The upper run of a rubber track rests on rollers above the side beam. This post holds the front roller's bearing boss.

- It stands on the flat top of a beam 40 mm wide, a tube with 5 mm walls and corners rounded to a radius of 7.5; heights count from there.
- The boss is a steel tube of 52 outside and 100 long. It lies across the beam, centred on it, with its axis 162.6 mm up.
- A 30 mm square brace at 45 degrees meets the post's rear face, its middle 128 mm up.
- Static load is up to 13 kg of track. Allow 1.3 kN sideways at the roller's top, 225 mm up, for blows and a track that runs askew.
- Outdoors, wet and muddy. All joints are permanent.
- Yearly need: 400.

A short piece of rectangular tube does this, sawn and then coped at the top. I take 50 x 40 x 3. The 40 mm side matches the beam's width, so the side walls stand over the beam's webs and not on its unsupported top. The beam's corners round away beneath them, and leave a gap of 1.5 mm at each wall's inner face and 7.5 mm at its outer. A butt weld through the full 3 mm of the wall must fill it, since the sideways load goes down there. The 50 mm side is nearly the boss's diameter, so the boss lies in a saddle across almost the whole post.

The cope has a radius of 26.1, 0.1 over the boss, and is 14 mm deep. The tube ends 12 mm below the boss's axis, at 150.6 mm, which leaves the boss's upper half free and its sides open for the weld.

Sideways, 1.3 kN at 225 mm is 290 N m. The tube's section modulus is about 5,800 mm³, which gives some 50 MPa. Mild steel S235 is ample for that, even without help from the brace.

CAD program (CadQuery, mm):

```python
"""Front post."""

import math
import cadquery as cq

WELD_GAP = 0.2  # round a boss in its seat
PITCH = 72
LINKS = 66
TRACK_T = 55
BAR_PROUD = 7
CORD_DEPTH, BEDDING = 14, 0.5  # the steel cords, and how far the wheels bed in the rubber
WHEEL_D = 160
WHEEL_Z = TRACK_T + WHEEL_D / 2 - BEDDING
CONTACT = 1450
CARRIER_D = 125
CARRIER_X = (362, 918)
TOP = dict(bearing=(20, 42, 12), boss=52, tube_bore=36, collar=26, seal=28, seat=18, face=62, thread=16, end=88)
BEAM = (40, 80, 5)
POST = (50, 40, 3)
TUBE_CORNER = 1.5  # outer radius, in walls
BEAM_Z = 198
DECK = BEAM_Z + BEAM[1] / 2
IDLER_D = 230
IDLER_Z = 283
SPROCKET_X = -205
SPROCKET_Z = 415
TEETH = 13
SPROCKET_R = TEETH * PITCH / math.tau


def track_runs(idler_x):
    """The cords' way, clockwise from the sprocket: each wheel's centre and radius, where the wrap begins and how far it turns, and the straight after it."""
    wheels = [
        ((SPROCKET_X, SPROCKET_Z), SPROCKET_R),
        ((idler_x, IDLER_Z), IDLER_D / 2 + BAR_PROUD + CORD_DEPTH - BEDDING),
        ((CONTACT, WHEEL_Z), WHEEL_D / 2 + CORD_DEPTH - BEDDING),
        ((0, WHEEL_Z), WHEEL_D / 2 + CORD_DEPTH - BEDDING),
    ]
    spans = []
    for (a, ra), (b, rb) in zip(wheels, wheels[1:] + wheels[:1]):
        apart = math.dist(a, b)
        spans.append((math.degrees(math.atan2(b[1] - a[1], b[0] - a[0]) + math.acos((ra - rb) / apart)), math.sqrt(apart**2 - (ra - rb) ** 2)))
    return [(centre, r, spans[k - 1][0], (spans[k - 1][0] - spans[k][0]) % 360, spans[k][1]) for k, (centre, r) in enumerate(wheels)]


def idler_place():
    """Where the idler stands when the track is taut."""
    near, far = CONTACT, 2 * CONTACT
    while far - near > 1e-6:
        x = (near + far) / 2
        slack = LINKS * PITCH - sum(r * math.radians(wrap) + straight for _, r, _, wrap, straight in track_runs(x))
        near, far = (x, far) if slack > 0 else (near, x)
    return near


IDLER_X = idler_place()
RUNS = track_runs(IDLER_X)
TOP_RUN = RUNS[1][2]
CARRIER_Z = [SPROCKET_Z + (SPROCKET_R - CORD_DEPTH + BEDDING - CARRIER_D / 2 - (x - SPROCKET_X) * math.cos(math.radians(TOP_RUN))) / math.sin(math.radians(TOP_RUN)) for x in CARRIER_X]


def square_tube(size, length):
    width, height, wall = size
    outer = cq.Workplane("XY").rect(width, height).extrude(length).edges("|Z").fillet(TUBE_CORNER * wall)
    inner = cq.Workplane("XY").rect(width - 2 * wall, height - 2 * wall).extrude(length).edges("|Z").fillet((TUBE_CORNER - 1) * wall)
    return outer.cut(inner)


POST_L = [z - DECK - 12 for z in CARRIER_Z]
which = 1

boss_seat = (
    cq.Workplane("XZ", origin=(0, 0, CARRIER_Z[which] - DECK))
    .circle((TOP["boss"] + WELD_GAP) / 2)
    .extrude(POST[1], both=True)
)
tube = square_tube(POST, POST_L[which]).cut(boss_seat)

result = tube
```
